Job: close the gap between a blower's inlet and the duct that feeds it, without passing on the blower's hum.

- Blower: flat top with a round inlet of 26 mm.
- Duct: flat underside, 2 mm above the blower, with a 26 mm hole on the same axis and a flange 40 mm across.
- Pressure difference up to 1,500 Pa.
- The blower turns at 18,000 rpm and rests on a rubber cushion; this joint also steadies it from above, with a few newtons.
- Clean, filtered air at room temperature.
- Quantity: 50,000 a year.

The joint is a spring as much as a seal, so it is soft foam, cut from sheet 3 mm thick. In the 2 mm gap it is squeezed by a third: enough to seal on two moulded faces, and still soft enough to keep the 300 Hz hum out of the duct.

The ring is 39 mm outside, just within the duct's flange. Its 27 mm hole stands back 0.5 mm from the 26 mm inlet, so a slightly off-centre ring doesn't reach into the air stream. The 6 mm width gives 622 mm² of area; at about 5 kPa that holds the blower down with 3 N. A steel-rule die cuts it in one stroke.

The model, in build123d:

```python
"""Fan seal."""

from build123d import *

DRAFT = 0.7
FAN_EYE = 26
FAN_SEAL_T = 3


def discs(d, *points):
    with BuildSketch() as outline:
        with Locations(*points or [(0, 0)]):
            Circle(d / 2)
    return outline.sketch


def level(edges, z):
    """Those of the edges that lie flat at this height."""
    return edges.filter_by(lambda edge: all(abs((edge @ t).Z - z) < 0.001 for t in (0, 0.5, 1))).sort_by(Axis.Y).sort_by(Axis.X)


def tapered(outline, z0, z1, draft=DRAFT, r=0):
    """The outline laid at z0 and extruded to z1; it shrinks on the way by the draft, and r rounds its far end."""
    way, solids = Vector(0, 0, z1 - z0), []
    for face in outline.faces():
        solid = Solid.extrude(face.moved(Pos(0, 0, z0)), way)
        walls = [f for f in solid.faces() if f.bounding_box().size.Z > way.length / 2]
        solid = solid.draft(walls, Plane((0, 0, z0), z_dir=way), draft) if draft else solid
        solids.append(solid.fillet(r, level(solid.edges(), z1)) if r else solid)
    return Part(Compound(solids).wrapped)


def pad(outline, z0, z1, draft=DRAFT, r=0):
    add(tapered(outline, z0, z1, draft, r))


with BuildPart() as seal:
    pad(discs(FAN_EYE + 13) - discs(FAN_EYE + 1), 0, FAN_SEAL_T, 0)

result = seal.part
```
